- Target wheel of a motor's position sensor. Datum: the shaft's rear end face.
- Shaft tail: 19.98 across, with an M6 thread in its end. A 2 mm pin stands 3.5 out of the end face at radius 7.3 and marks the zero angle.
- Sensor head: reads soft magnetic teeth of module 0.5 at a gap of 0.25. Its face can be set between 25.1 and 26.4 from the axis.
- It reads the periodic track over the 6 mm ahead of the datum, and one reference mark a turn over the 4 mm behind it. The mark lines up with the pin.
- A fixed steel plate lies 8.4 ahead of the datum.
- Up to 6,000 rpm, about 115 °C, some brake dust.
- 2,500 a year.

With a gap of only 0.25 mm, runout decides this part. Rim and seat are turned in one set-up from 11SMnPb30 bar, which is magnetically soft and cuts cleanly. The 20 mm seat, 6 mm deep, has 0.02 mm of play on the tail, so the wheel sits at most about 0.01 mm off centre.

A hundred teeth of module 0.5 give 51 mm outside, which puts the sensor's face at 25.75 mm, well inside its setting range. At 6,000 rpm that is 10 kHz.

The wheel is 10 mm wide. Over the rear 4 mm the rim is milled down to 23 mm radius, below the tooth roots, except for one lug in line with the pin. Hobbing then cuts both tracks in one pass, so the reference is a true tooth of the same row.

A 4 mm web rests on the shaft's end, with a 6.6 mm hole for the M6 screw and a 2.1 mm hole for the pin.

CAD program (CadQuery, mm):

```python
"""Encoder wheel. z = 0 is its front face, 6 mm ahead of the shaft's rear end face; +z points to the rear."""

import math
import cadquery as cq

LEAD_IN = 0.5  # chamfer of bores, spigots and seats
CLEARANCE = {3: 3.4, 4: 4.5, 5: 5.5, 6: 6.6}
BRAKE_BORE = 20
WHEEL_MODULE = 0.5
WHEEL_TEETH = 100
WHEEL_W = 10
WHEEL_SEAT = 6
WHEEL_D = WHEEL_MODULE * (WHEEL_TEETH + 2)
MARK_W, MARK_FLOOR_R, MARK_LUG, MARK_FILLET = 4, 23, 1.4, 1.8  # the reference track keeps one tooth, in line with the pin's hole
WHEEL_PIN_HOLE = 2.1
WHEEL_PIN_R = 7.3
TAIL_CENTRE = (6, 16, 21, 9.6)
SEAT_FILLET = 0.4


def polar(r, angle):
    return r * math.cos(math.radians(angle)), r * math.sin(math.radians(angle))


def tooth_gap():
    """One involute gap of the encoder wheel, on +x."""
    pitch_r, pressure = WHEEL_MODULE * WHEEL_TEETH / 2, math.radians(20)
    base = pitch_r * math.cos(pressure)
    flank = []
    for r in (pitch_r - 1.25 * WHEEL_MODULE, pitch_r + 1.2 * WHEEL_MODULE):
        roll = math.acos(base / r)
        flank.append(polar(r, math.degrees(math.pi / 2 / WHEEL_TEETH + math.tan(roll) - roll - math.tan(pressure) + pressure)))
    points = [(x, -y) for x, y in flank] + flank[::-1]  # straight flanks
    return cq.Workplane("XY").polyline(points).close().extrude(WHEEL_W)


def reference_track():
    """As milled: a round with one lug on +y, of which the hob makes a tooth."""
    plane = cq.Workplane("XY", origin=(0, 0, WHEEL_W - MARK_W))
    lug_l = WHEEL_D / 2 + MARK_FILLET
    lug = plane.center(0, lug_l / 2).rect(MARK_LUG, lug_l).extrude(MARK_W)
    return (
        plane.circle(MARK_FLOOR_R)
        .extrude(MARK_W)
        .union(lug)
        .edges("|Z")
        .edges(cq.selectors.BoxSelector((-MARK_LUG, 0, 0), (MARK_LUG, MARK_FLOOR_R, WHEEL_W)))
        .fillet(MARK_FILLET)
    )


c, seat, hole = LEAD_IN, BRAKE_BORE / 2, CLEARANCE[TAIL_CENTRE[0]] / 2
wheel = (
    cq.Workplane("XZ")
    .moveTo(seat + c, 0)
    .lineTo(WHEEL_D / 2, 0)
    .lineTo(WHEEL_D / 2, WHEEL_W)
    .lineTo(hole, WHEEL_W)
    .lineTo(hole, WHEEL_SEAT)
    .lineTo(seat - SEAT_FILLET, WHEEL_SEAT)
    .tangentArcPoint((seat, WHEEL_SEAT - SEAT_FILLET), relative=False)
    .lineTo(seat, c)
    .close()
    .revolve(360, (0, 0, 0), (0, 1, 0))
)

milled = (
    cq.Workplane("XY", origin=(0, 0, WHEEL_W - MARK_W))
    .circle(WHEEL_D)
    .extrude(MARK_W)
    .cut(reference_track())
)
wheel = wheel.cut(milled)

wheel = (
    wheel.faces(">Z")
    .workplane(origin=(0, 0, WHEEL_W))
    .pushPoints([(0, WHEEL_PIN_R)])
    .hole(WHEEL_PIN_HOLE)
)

gap = tooth_gap().val()
gaps = (
    cq.Workplane("XY")
    .polarArray(0, 180 / WHEEL_TEETH, 360, WHEEL_TEETH)
    .eachpoint(lambda loc: gap.moved(loc))
)
result = wheel.cut(gaps)
```
